In a small quadcopter frame, this deck lies on the roots of four arms, clamps them down and carries the flight boards. Measured from the craft's centre, in mm:

- Eight bought M3 press nuts sit in it, flanges up, 6 and 23.5 from the centre on lines 41° from the x axis. They need a 4.2 hole. The shank is 1.4 long and the flange 6.3 across.
- Each outer nut is pulled down onto the deck with 14 N as its arm lifts.
- Boards fix with M2 screws on 16 and 20 squares, or on a 25.5 square turned by 45°, which puts its holes 18.03 out on both axes.
- The tail board starts at y = 25; stay ahead of it.
- Solder joints may touch the deck, so it must insulate.

We need 500 a year.

The nuts set the thickness. A 1.4 mm shank must not stand out below, where the arm lies, so I take 1.5 mm sheet. Phenolic fabric laminate insulates and routs cleanly, and the nut's knurl can cut its own splines in it.

The plate only needs material round its holes, so it becomes a short X of 48.6 by 43.1 mm. Its four lobes carry the outer nuts, with at least 4.5 mm from a hole's centre to the edge, which leaves about 2.4 mm of wall to resist splitting as the knurl goes in. Four ears on the axes carry the turned 25.5 mm pattern. The rest between lobes and ears is cut away for weight.

Board holes are 2.1 mm. The rear edge is at y = 21.5, clear of the tail board. A 0.2 mm chamfer breaks the upper outline.

CAD program (build123d, mm):

```python
"""Middle plate."""

import math
from build123d import *

ARM_ANGLE = 41  # from the cross axis
PLATE_T = 1.5
EDGE_BREAK = 0.2
INNER_SCREW, OUTER_SCREW = 6, 23.5  # along the arm, from the centre
STACK_SMALL, STACK_MEDIUM, STACK_LARGE = 16, 20, 25.5
STACK_HOLE = 2.1
LOBE_SIDE, LOBE_END = (24.8, 16, 1.5), (19.8, 22.2, 2)
MIDDLE_QUARTER = [(20.8, 2.8, 2.7), (15.2, 2.8, 1.2), (15.2, 6, 1.5), LOBE_SIDE, LOBE_END, (2.9, 11.2, 2), (2.9, 20.9, 2.8)]
NUT_HOLE = 4.2
ARM_HEADINGS = [ARM_ANGLE, 180 - ARM_ANGLE, 180 + ARM_ANGLE, -ARM_ANGLE]


def polar(radius, angle):
    return radius * math.cos(math.radians(angle)), radius * math.sin(math.radians(angle))


def square(pitch, y=0):
    return [(i * pitch / 2, y + j * pitch / 2) for i, j in ((1, 1), (-1, 1), (-1, -1), (1, -1))]


CLAMP_HOLES = [polar(r, heading) for r in (INNER_SCREW, OUTER_SCREW) for heading in ARM_HEADINGS]
CENTRE_STACK = square(STACK_SMALL) + square(STACK_MEDIUM)
CORNER_STACK = [polar(STACK_LARGE / math.sqrt(2), angle) for angle in range(0, 360, 90)]


def flip_y(corners):
    """The corners mirrored in the x axis, in reverse order."""
    return [(x, -y, r) for x, y, r in reversed(corners)]


def both_sides(half):
    """A right half completed by its mirror image."""
    return half + [(-x, y, r) for x, y, r in reversed(half) if x]


def outline(corners):
    """A polygon with each corner rounded to its radius."""
    with BuildSketch(mode=Mode.PRIVATE) as sketch:
        with BuildLine():
            Polyline([corner[:2] for corner in corners], close=True)
        make_face()
        for x, y, radius in corners:
            if radius:
                fillet(sketch.vertices().sort_by_distance((x, y, 0))[0], radius)
    face = sketch.face()
    return face if face.normal_at().Z > 0 else -face


def middle_outline():
    return outline(both_sides(flip_y(MIDDLE_QUARTER) + MIDDLE_QUARTER))


with BuildPart() as plate:
    with BuildSketch():
        add(middle_outline())
    extrude(amount=PLATE_T)
    chamfer(plate.edges().group_by(Axis.Z)[-1], EDGE_BREAK)
    with Locations(CLAMP_HOLES):
        Hole(NUT_HOLE / 2)
    with Locations(CENTRE_STACK + CORNER_STACK):
        Hole(STACK_HOLE / 2)

result = plate.part
```
